- Hollow link between a robot's elbow and its wrist gear unit, 645 mm from joint face to joint face. Datum: elbow joint face, z toward the wrist.
- Elbow side: 16 M10 threads and one Ø8 clocking pin on Ø240. The pin is on top and stands 6 mm proud, with a Ø10 × 1.5 mm collar on the joint face. A Ø110 bearing bore ends at a bearing 8 mm below the face; the forearm must shut it in and hold a 90 × 10 mm shaft seal round a Ø70 hub.
- Wrist side: gear unit with a Ø170 body reaching 40 mm in, and 16 M8 on Ø192. The drive tubes inside float, so 0.15 mm of play is harmless. A Ø6 gauge hole on top, 12 mm from the joint face, serves to set the wrist's roll to zero.
- Customer's equipment: two M8, 50 mm apart, on top at z 104.
- Load: 1,770 N at z 1,120, a 55 kg wrist at z 895 and the 13 kg gear unit at z 645.
- The elbow drive has hardly any torque left, so every kilogram counts.
- IP54. 1,500 a year.

Low mass far from the elbow decides the material: aluminium A356, sand cast lying on one long core. The tube is Ø152 with a 12 mm wall. Where it begins, at z 167, load and links make about 2,140 N m, and 2,140 N m ÷ 171,000 mm³ gives 12.5 MPa at rest.

Both ends widen for their neighbours. The wrist end is a Ø212 bell round the gear unit, whose pilot is milled 0.12 mm wide because the drive tubes float. The elbow end is a Ø268 flange, 26 mm thick, with a turned R20 root that eases the load into the screws.

A 7.7 mm spigot centres the forearm in the bearing bore and stops 0.3 mm short of the bearing. The shaft seal is pressed in through that spigot, so one turned end centres, retains and seals the hub. For IP54, liquid gasket closes the flange joint, and an O-ring on the gear unit's body closes the wrist end. A drilled and tapped pad on top serves the customer's equipment.

The model, in CadQuery:

```python
"""Forearm."""

import math
import cadquery as cq

SMALL_STOCK = 3  # machining stock on small castings
DRAFT = 1.5
PILOT_PLAY = 0.03  # h7 spigot in an H7 bore
MILLED_PLAY = 0.12  # pilots that need no H7 and are too large for the boring head are this much wider
END_PLAY = 0.3  # between a bearing and the spigot that shuts it in
LEAD = 0.5  # lead-in chamfer
DOWEL_D, DOWEL_LENGTH, DOWEL_ROOT = 8, 16, 10
COLLAR_RECESS = (10.5, 1.6)
GAUGE_D, GAUGE_DEPTH = 6, 8  # at the zero of each axis two gauge holes stand in line across the joint
PITCH = {8: 1.25}
TAP_DRILL = {8: 6.8}
CLEARANCE = {10: 11}

REDUCER_BODY_D, CASE_BOLT_CIRCLE, CASE_BOLTS = 170, 192, 16
RING_D = 272
RING_FACE = 330
RING_BOLT_CIRCLE, RING_BOLTS = 240, 16
FOREARM_END, FOREARM_FLANGE, FOREARM_FILLET, FOREARM_D, BELL_D = 975, 26, 20, 152, 212
BEARING = {"6014": (70, 110, 20)}
SEAL = {"R hub seal": (70, 90, 10)}

FOREARM_SPIGOT = 8 - END_PLAY
TUBE_LENGTH = FOREARM_END - RING_FACE
FOREARM_PAD = (0, 90, 104)
PAD_HEIGHT = 14
FOREARM_FLANGE_D, FOREARM_ROOT_D, FOREARM_BORE = RING_D - 4, 166, 82
FOREARM_COLLAR = (FOREARM_ROOT_D + 3, FOREARM_FLANGE + FOREARM_FILLET + 2)  # diameter and end of the turned root
FOREARM_SEAL_Z = SEAL["R hub seal"][2] + LEAD - FOREARM_SPIGOT


def facing(up, at):
    return cq.Workplane(cq.Plane(origin=at, xDir=(1, 0, 0), normal=up))


def outline(points):
    """A closed outline through (u, v) or (u, v, corner radius)."""
    corners = [p[:2] for p in points]
    sketch = cq.Sketch().polygon([*corners, corners[0]])
    for u, v, radius in (p for p in points if len(p) > 2):
        sketch = sketch.vertices(cq.selectors.NearestToPointSelector((u, v, 0))).fillet(radius).reset()
    return sketch


def drill_point(d):
    return d / 2 * math.tan(math.radians(20))


def spun_tools(places, section):
    """Tools of revolution, from a half section of (r, z), at each point of a workplane."""
    tool = cq.Workplane("XZ").polyline(section).close().revolve(360, (0, 0, 0), (0, 1, 0)).val()
    return places.eachpoint(lambda loc: tool.moved(loc), True)


def drilled(places, d, depth):
    return spun_tools(places, [(0, -depth - drill_point(d)), (d / 2, -depth), (d / 2, 0), (0, 0)])


def tapped(places, size, depth):
    core, deep = TAP_DRILL[size], depth + 3 * PITCH[size]
    return spun_tools(places, [
        (0, -deep - drill_point(core)), (core / 2, -deep), (core / 2, -depth),
        (size / 2, -depth), (size / 2, 0), (0, 0),
    ])


def forearm_section():
    flange, root, tube, bell = FOREARM_FLANGE_D / 2, FOREARM_ROOT_D / 2, FOREARM_D / 2, BELL_D / 2
    spigot, seat = (BEARING["6014"][1] - PILOT_PLAY) / 2, REDUCER_BODY_D / 2 - SMALL_STOCK
    collar, tip, bore, seal = FOREARM_COLLAR[0] / 2, -FOREARM_SPIGOT, FOREARM_BORE / 2, SEAL["R hub seal"][1] / 2
    pilot, end = (REDUCER_BODY_D + MILLED_PLAY) / 2, TUBE_LENGTH
    outside = [
        (spigot - LEAD, tip), (spigot, tip + LEAD), (spigot, 0), (flange, 0),
        (flange, FOREARM_FLANGE - LEAD), (flange - LEAD, FOREARM_FLANGE),
        (collar, FOREARM_FLANGE, FOREARM_FILLET), (collar, FOREARM_COLLAR[1]),
        (root, FOREARM_COLLAR[1] + 8), (root, 152, 20), (tube, 167, 20),
        (tube, 545, 20), (bell, 566, 10), (bell, end),
    ]
    case_pilot = [(pilot + LEAD, end), (pilot, end - LEAD), (pilot, end - 44), (seat, end - 44)]
    inside = [(seat, 580, 10), (tube - 12, 555, 30), (tube - 12, 50, 20), (bore, 20)]
    mouth = [(bore, FOREARM_SEAL_Z), (seal, FOREARM_SEAL_Z), (seal, tip + LEAD), (seal + LEAD, tip)]
    return outside + case_pilot + inside + mouth


forearm = cq.Workplane("XZ").placeSketch(outline(forearm_section())).revolve(360, (0, 0, 0), (0, 1, 0))

# equipment pad
pad = (
    facing((0, 1, 0), (0, FOREARM_PAD[1] - PAD_HEIGHT, FOREARM_PAD[2]))
    .placeSketch(cq.Sketch().rect(38, 88).vertices().fillet(10))
    .extrude(PAD_HEIGHT, taper=DRAFT)
)
forearm = forearm.union(pad)
forearm = forearm.cut(tapped(facing((0, 1, 0), FOREARM_PAD).pushPoints([(0, -25), (0, 25)]), 8, 14))

# R case
case_bolts = cq.Workplane("XY", origin=(0, 0, TUBE_LENGTH)).polarArray(
    CASE_BOLT_CIRCLE / 2, 180 / CASE_BOLTS, 360, CASE_BOLTS
)
forearm = forearm.cut(tapped(case_bolts, 8, 23))

# casing
casing_holes = (
    cq.Workplane("XY")
    .polarArray(RING_BOLT_CIRCLE / 2, 180 / RING_BOLTS, 360, RING_BOLTS)
    .circle(CLEARANCE[10] / 2)
    .extrude(FOREARM_FLANGE + 1)
)
forearm = forearm.cut(casing_holes)

# pin collar and the free end of the dowel
dowel = facing((0, 0, -1), (0, RING_BOLT_CIRCLE / 2, 0))
forearm = forearm.cut(drilled(dowel, *COLLAR_RECESS))
forearm = forearm.cut(drilled(dowel, DOWEL_D, 1 + DOWEL_LENGTH - DOWEL_ROOT))

# gauge hole
gauge = facing((0, 1, 0), (0, BELL_D / 2, TUBE_LENGTH - 12))
forearm = forearm.cut(drilled(gauge, GAUGE_D, GAUGE_DEPTH))

result = forearm
```
